A user grips this sleeve to tighten a drill chuck with about 3 N m, and three jaws slide inside it. Stations run forward from its rear face, which is tightened with 100 N m against a shell's shoulder, 42.8 mm across. The shell offers a 39.39 mm register 4 mm long and an M39 x 1.5 thread from 7.2 to 15. A jaw guide fills the inside: 37 mm across from 15 to 22.4, then a cone of 20 degrees a side to 48. The jaws bear on a matching cone, 18.0 mm across in the plane at 48.5. Their backs touch it from 23.5 to 44.5 when open, and move forward 17.2 mm to close, leaving through the mouth. At the hardest cut each jaw presses outward with 9.5 kN, and together they push the sleeve forward with 14 kN. A guard limits it to 50 mm across; damp and oil are normal. The order is 5,000 a year.

The jaws grind along the inner cone under load, so it must be hard; the thread must not be brittle. I use 16MnCr5 from bar, case-hardened on the cones. Register, inner cone and rear face are ground in one holding, because the cone centres the drill.

The knurl, 44 mm over its tips, is rolled while the piece is still solid. Afterwards the wall over the thread reliefs is only 1.75 mm, too thin to stand up to the wheels. At the front relief it carries the jaws' 14 kN at 14,000 / 227 = 62 MPa.

The inside steps from a 39.4 mm register through a relief to the thread, then a second relief and a 37.5 mm bore that clears the guide. From there the cone runs forward to the mouth, which opens to 19 mm over the last 0.5 mm, so no sharp edge is left. The outside tapers with it to the nose. The wall round the jaws' backs grows from 3.4 mm, under the knurl, to 7 mm. The barrel is blackened against damp.

CAD program (CadQuery, mm):

```python
"""Hood, built along +z from its rear face at z = 0.

Names that end in _AT, and the stations in cone_d and cone_at, count from a plane 43.5 mm (HOOD_AT) behind that face.
"""

from math import cos, pi, radians, sin, tan
import cadquery as cq

ROOT_R = 0.5
KNURL_TEETH, KNURL_ROW, KNURL_DEPTH = 120, 1, 0.45
SHELL_AT = 16
BAND_D = 42.8
BAND_END = 27.5
THREAD_D = 39
THREAD_PITCH = 1.5
THREAD_RELIEF_W = 3.15
REGISTER_D = 39.4
REGISTER_L = 4
HOOD_AT, HOOD_L = SHELL_AT + BAND_END, 48.5
KNURL_D, KNURL_START, KNURL_END = 44, 1.2, 24.6
HOOD_BAND_D, HOOD_BAND_START, HOOD_BAND_END = 43, 25.1, 30.5
NOSE_D, NOSE_CHAMFER, MOUTH_D, MOUTH_L = 33.4, 1, 19, 0.5
CONE, CONE_NOSE_R = 20, 9  # the jaws' seat: degrees a side, radius in the nose's plane
HOOD_BORE_D, HOOD_THREAD_Z, HOOD_THREAD_END, HOOD_RELIEF_D = THREAD_D - THREAD_PITCH, 6, 15.5, 39.6
NOSE_AT = HOOD_AT + HOOD_L
SLOPE = tan(radians(CONE))


def cone_d(at):
    """Diameter of the hood's inner cone, on which the jaws slide, at a station."""
    return 2 * (CONE_NOSE_R + (NOSE_AT - at) * SLOPE)


def cone_at(d):
    """The station at which that cone is d across."""
    return NOSE_AT - (d / 2 - CONE_NOSE_R) / SLOPE


CONE_END_D = cone_d(NOSE_AT - MOUTH_L)


def half_section(*points):
    """A turned piece's half section, through (diameter, z) points."""
    return cq.Workplane("XZ").polyline([(d / 2, z) for d, z in points]).close()


def polygon_face(points):
    return cq.Face.makeFromWires(cq.Wire.makePolygon([cq.Vector(*p) for p in points], close=True))


def knurled_drum(d, length):
    """A drum of four-sided teeth, d over their tips, that runs a row past z = 0 and z = length."""
    rows = range(-1, round(length / KNURL_ROW) + 2)

    def node(i, row):
        """Tips and the crossings of the grooves alternate like the squares of a chessboard."""
        r, a = d / 2 - KNURL_DEPTH * ((i + row) % 2), i * pi / KNURL_TEETH
        return r * cos(a), r * sin(a), row * KNURL_ROW

    column = [polygon_face([node(row % 2, row), node(row % 2 + side, row), node(row % 2, row + along)])
              for row in rows for side in (1, -1) for along in (1, -1) if row + along in rows]
    turns = [cq.Location((0, 0, 0), (0, 0, 1), k * 360 / KNURL_TEETH) for k in range(KNURL_TEETH)]
    flanks = [flank.moved(turn) for turn in turns for flank in column]
    ends = [polygon_face([node(i, row) for i in range(2 * KNURL_TEETH)]) for row in (rows[0], rows[-1])]
    return cq.Solid.makeSolid(cq.Shell.makeShell(flanks + ends))


relief_end, mouth = HOOD_THREAD_END + THREAD_RELIEF_W, HOOD_L - MOUTH_L

# the outline, whose chamfers run on past the knurl's tips
outline = half_section(
    (REGISTER_D, ROOT_R), (REGISTER_D + 2 * ROOT_R, 0),
    (BAND_D, 0), (2 * KNURL_D - BAND_D, 2 * KNURL_START),
    (2 * KNURL_D - HOOD_BAND_D, 2 * KNURL_END - HOOD_BAND_START),
    (HOOD_BAND_D, HOOD_BAND_START), (HOOD_BAND_D, HOOD_BAND_END),
    (NOSE_D, HOOD_L - NOSE_CHAMFER), (NOSE_D - 2 * NOSE_CHAMFER, HOOD_L), (MOUTH_D, HOOD_L),
    (CONE_END_D, mouth), (HOOD_BORE_D, cone_at(HOOD_BORE_D) - HOOD_AT), (HOOD_BORE_D, relief_end),
    (HOOD_RELIEF_D, relief_end), (HOOD_RELIEF_D, HOOD_THREAD_END), (THREAD_D, HOOD_THREAD_END),
    (THREAD_D, HOOD_THREAD_Z), (HOOD_RELIEF_D, HOOD_THREAD_Z), (HOOD_RELIEF_D, REGISTER_L), (REGISTER_D, REGISTER_L),
).revolve(360, (0, 0, 0), (0, 1, 0))

result = (
    cq.Workplane("XY")
    .circle(HOOD_BAND_D / 2)
    .extrude(HOOD_L)
    .union(knurled_drum(KNURL_D, HOOD_BAND_START))
    .intersect(outline)
)
```
